This clamp grips the 51 mm collar of a hand-held laboratory drive and releases it by hand. The datum is the collar's axis, at the clamp's mid-height.

- Lining: a soft strip 1.5 mm thick and 13 mm high, on 0.05 mm of adhesive. The lined bore is 51.3 mm when open and must close by at least 1 mm.
- Support: a 12 mm rod from behind, its axis 6 mm to the left. It seats 59 mm behind the datum and has an M8 × 1 end 10.5 mm long, tightened to 6 N·m.
- Behind that seat a block may close up, so neither clamp nor knob may pass it.
- Closing: a bought star knob from the right, with a 32 mm head, a 14 mm hub 11 mm long and an M6 stud standing out 20 mm. Torque up to 0.6 N·m, with or without a drive inside.
- Load: 18 N downward.
- Wiped with water and 70% ethanol; 1,500 a year.

One springy hoop does the job without a hinge. Its bore is 51.3 + 2 × 1.55 = 54.4 mm, and its wall is 4.3 mm.

The slit is 5 mm wide at the hoop, which lets the bore close by 1.4 mm. The lug faces are relieved by 3° each; parallel faces would touch at their tips after about 1.0 mm. Fully shut, the hoop sees about 170 MPa, below the yield of aluminium 6061-T6. The lugs then rest on each other, so an empty clamp survives a hard turn.

The thick left lug takes the rod and the stud's thread. The stud passes through a 7 mm hole in the thin right lug. Its axis is 40 mm behind the datum: the knob's head stays 3 mm ahead of the seat, and 1.5 mm of metal separates the stud's hole from the rod's, which needs a flat bottom.

The ring is milled from plate, 15 mm high. A bridge holds the slit closed during milling and is sawn out last.

The model, in CadQuery:

```python
"""Ring. The thick lug takes the arm and the stud's thread; the knob pushes the thin one across the slit."""

from math import radians, tan
import cadquery as cq

m6 = 6
arm_end = dict(d=8, pitch=1, length=10.5, neck_d=6.5, neck_l=1.5, tip=0.7)  # fine pitch, for more thread in the short lug
edge = 0.5  # chamfer on the ring's outline, and lead-in at its bore
drive_d, drive_play = 51, 0.3  # the drive where it is gripped, and its play in the open ring
liner_t = 1.5
adhesive = 0.05
liner_r = (drive_d + drive_play) / 2 + liner_t
ring_d, ring_bore, ring_h = 63, 2 * (liner_r + adhesive), 15
lug_w, lug_end, lug_r = 25, 59, 4.5
slit_x, slit_w = 4, 5
flare_y, flare = 33, 3
arm_x, clamp_y = -6, 40
arm_core, arm_tap, arm_drill, clamp_clear = 7, 13, 14.5, 7


def slit_half(y):
    """Half the slit's width between the lugs."""
    return slit_w / 2 + (y - flare_y) * tan(radians(flare))


lugs = cq.Workplane("XY").box(lug_w, lug_end, ring_h, centered=(True, False, True))

slit = (
    cq.Workplane("XY", origin=(slit_x, 0, 0))
    .polyline([
        (-slit_w / 2, 0),
        (slit_w / 2, 0),
        (slit_w / 2, flare_y),
        (slit_half(lug_end), lug_end),
        (-slit_half(lug_end), lug_end),
        (-slit_w / 2, flare_y),
    ])
    .close()
    .extrude(ring_h, both=True)
)

ring = (
    cq.Workplane("XY")
    .cylinder(ring_h, ring_d / 2)
    .union(lugs)
    .edges("|Z")
    .filter(lambda e: ring_bore / 2 < e.Center().y < ring_d / 2)
    .fillet(lug_r)
    .faces(">Z")
    .workplane(origin=(0, 0, 0))
    .hole(ring_bore)
    .faces("|Z")
    .edges()
    .chamfer(edge)
    .copyWorkplane(cq.Workplane("ZX", origin=(arm_x, lug_end, 0)))
    .cboreHole(arm_core, arm_end["d"], arm_tap, arm_drill)
    .copyWorkplane(cq.Workplane("YZ", origin=(lug_w / 2, clamp_y, 0)))
    .cboreHole(m6, clamp_clear, lug_w / 2 - slit_x)
    .cut(slit)
)

result = ring
```
